Design the fixed band that closes the gap round a turning belt pulley at the foot of a classroom robot. Its purpose is to keep fingers and cables away from the teeth. Heights count from the surface it stands on; angles are about the pulley's axis.

- A plate of 80 mm radius turns above, with its underside at z 16.
- The pulley and its switch cam turn within radius 62.
- A home switch at 270°, with its terminals, reaches radius 73.
- The belt leaves toward 90° and passes the band within 27° of that direction. A separate cover starts at radius 84 and hides everything from 25° to 155°.
- Four M3 × 16 screws at radius 71.5, at 20°, 160°, 230° and 310°, run through a 5 mm ring below into inserts.
- Two 4 mm pins at the same radius, at 195° and 345°, stand 3 mm proud.
- Load: a pressing hand. Quantity: 40 a year.

The guard only has to stand between a hand and the teeth, so it is a plain PETG band with a 4 mm wall. Its outside radius of 80 mm matches the plate above, and it ends 0.5 mm below that plate, a gap too small for a finger.

An 80° mouth lets the belt out. The belt needs 27° to each side and gets 40°, and the opening still lies behind the separate cover.

Six lugs inside the band take the four screws and two pins. They are 5 mm high and reach in to radius 67.2, which leaves 5 mm to the turning cam. With the 5 mm ring below, the M3 × 16 screws still enter their inserts by 6 mm. The pin holes are blind, 3.3 mm deep and 0.2 mm loose, so the guard is located but lifts off by hand.

It is printed standing on its lugs, with a brim to hold the narrow foot of the wall to the bed.

The model, in build123d:

```python
"""Belt guard. The band round the large pulley; the belt leaves through its mouth, under the cover.

Here z counts from the robot's underside: the surface that the guard stands on lies at z 69.
"""

import math
from typing import NamedTuple
from build123d import *

PLAY = 0.3
DOWEL = 4
LONG_DOWEL_L = 12
CLEAR = {2: 2.4, 2.5: 2.9, 3: 3.4, 4: 4.5, 5: 5.5, 6: 6.6}
BASE_R = 80
BASE_H = 64
RING_T, GUARD_WALL, GUARD_MOUTH, GUARD_LUG, GUARD_LUG_H, RING_SCREW_R = 5, 4, 80, 9, 5, 71.5
RING_TOP = BASE_H + RING_T
PLATE_Z = 85
UP = (Align.CENTER, Align.CENTER, Align.MIN)
DOWN = (Align.CENTER, Align.CENTER, Align.MAX)
SIDES = (-1, 1)  # the mouth's edges, at 50 and 130 degrees


def polar(r, angle, z=0):
    return Vector(r * math.cos(math.radians(angle)), r * math.sin(math.radians(angle)), z)


GROUND = Location()
RING_DOWELS = [Pos(polar(RING_SCREW_R, a, BASE_H - 4)) for a in (195, 345)]


class Screws(NamedTuple):
    """Like screws: their heads bear at the seats, their shanks point to -z, and their inserts begin at grip."""

    name: str
    frame: Location
    seats: list
    kind: str
    d: float
    length: float
    grip: float
    insert: float = 0

    @property
    def mouths(self):
        return [s * Pos(0, 0, -self.grip) for s in self.seats]


CAP = "ISO4762"
SUNK = "ISO10642"
M3_INSERT = 5.7
RING_SCREWS = Screws("Ring", GROUND, [Pos(polar(RING_SCREW_R, a, RING_TOP + GUARD_LUG_H)) for a in (20, 160, 230, 310)], CAP, 3, 16, GUARD_LUG_H + RING_T, M3_INSERT)


def screw_holes(screws, recess=0, room=40, seats=None):
    """Clearance holes, with a countersink or with a recess above the seat."""
    with Locations(*(seats or screws.seats)):
        Cylinder(CLEAR[screws.d] / 2, screws.grip, align=DOWN, mode=Mode.SUBTRACT)
        if screws.kind == SUNK:
            Cone(screws.d / 2, screws.d * 1.12, screws.d * 0.62, align=DOWN, mode=Mode.SUBTRACT)
        if recess:
            Cylinder(recess / 2, room, align=UP, mode=Mode.SUBTRACT)


def dowel_holes(places, length, play=0):
    with Locations(*(p * Pos(0, 0, length / 2) for p in places)):
        Cylinder((DOWEL + play) / 2, length + 2 * PLAY * (play > 0), mode=Mode.SUBTRACT)


with BuildPart() as guard:
    with BuildSketch(Plane.XY.offset(RING_TOP)):
        Circle(BASE_R)
        Circle(BASE_R - GUARD_WALL, mode=Mode.SUBTRACT)
        Polygon((0, 0), *[tuple(polar(2 * BASE_R, 90 + s * GUARD_MOUTH / 2))[:2] for s in SIDES], align=None, mode=Mode.SUBTRACT)
    extrude(amount=PLATE_Z - 0.5 - RING_TOP)
    with BuildSketch(Plane.XY.offset(RING_TOP)):
        for p in (q.position for q in RING_SCREWS.seats + RING_DOWELS):
            with Locations(Rot(0, 0, math.degrees(math.atan2(p.Y, p.X))) * Pos(RING_SCREW_R, 0)):
                Circle(GUARD_LUG / 2 - 0.2)
                Rectangle(BASE_R - 2 - RING_SCREW_R, GUARD_LUG - 0.4, align=(Align.MIN, Align.CENTER))
    extrude(amount=GUARD_LUG_H)
    screw_holes(RING_SCREWS)
    dowel_holes(RING_DOWELS, LONG_DOWEL_L, 0.2)

result = guard.part
```
